When a robot's turret overruns its swing, a hanging Ø30 steel pin must be caught from either side. The pin's axis travels on a radius of 246 mm, and the catch stands on a machined iron pad, 142 × 86 mm and 30 mm thick, centred on that circle. Contact must come when the pin's axis is 76 mm to either side of the pad's centre. Two bought buffers do the cushioning, Ø50 × 40 mm with M10 studs 20 mm long; the pin covers heights from 35 to 85 mm above the pad. In a crash it pushes with up to 60 kN. The turret passes 87 mm above the pad, and its neck turns at a radius of 195 mm. One per robot, 200 a year.

From 76 mm, the pin's radius of 15 and the buffer's 40 leave 21 mm each side of centre, so the upright is 42 thick. One M10 thread right through takes both studs, which leave 2 mm between them.

The buffers sit at a height of 52, just clear of a 26 mm foot and just under the 78 mm top. The pin hangs from above and bends in a crash, so it can bear as high as the buffer's top edge, at 77 mm. At the upright's root 60 kN × 51 mm gives at most 137 MPa over its 76 mm width, so S235 is enough. I mill foot and upright from one block, because a weld would lie exactly at that root.

The blow goes into the pad through two Ø16 dowels, at about 150 MPa of shear, and four M12 screws only hold the foot down. The screws lie under the buffers, so their heads are sunk 13 mm. The foot is 132 × 76, which keeps the block 13 mm clear of the neck.

The model, in CadQuery:

```python
"""Stop block."""

import cadquery as cq

CLEAR = {3: 3.4, 4: 4.5, 5: 5.5, 6: 6.6, 8: 9, 10: 11, 12: 13.5, 16: 17.5, 20: 22}
BASE_DOWEL = (16, 40)
STOP_BLOCK, STOP_FOOT, STOP_BUFFER_HEIGHT = (42, 76, 78), (132, 26), 52  # STOP_FOOT: length and thickness
STOP_SCREWS, STOP_COUNTERBORE, STOP_DOWELS = (86, 48), (20, 13), 86  # the dowels take the blow
ARM_BUFFER = (50, 40, 10, 20)
UP = (True, True, False)

block = (
    cq.Workplane("XY")
    .box(STOP_FOOT[0], STOP_BLOCK[1], STOP_FOOT[1], centered=UP)
    .edges("|Z")
    .fillet(6)
    .union(cq.Workplane("XY").box(*STOP_BLOCK, centered=UP))
)

foot_holes = (
    cq.Workplane("XY")
    .rarray(*STOP_SCREWS, 2, 2)
    .circle(CLEAR[12] / 2)
    .extrude(STOP_FOOT[1])
    .union(
        cq.Workplane("XY", origin=(0, 0, STOP_FOOT[1]))
        .rarray(*STOP_SCREWS, 2, 2)
        .circle(STOP_COUNTERBORE[0] / 2)
        .extrude(-STOP_COUNTERBORE[1])
    )
    .union(
        cq.Workplane("XY")
        .rarray(STOP_DOWELS, 1, 2, 1)
        .circle(BASE_DOWEL[0] / 2)
        .extrude(STOP_FOOT[1])
    )
)

buffer_hole = (
    cq.Workplane("YZ", origin=(0, 0, STOP_BUFFER_HEIGHT))
    .circle(ARM_BUFFER[2] / 2)
    .extrude(STOP_BLOCK[0] / 2, both=True)
)

result = block.cut(foot_holes).cut(buffer_hole)
```
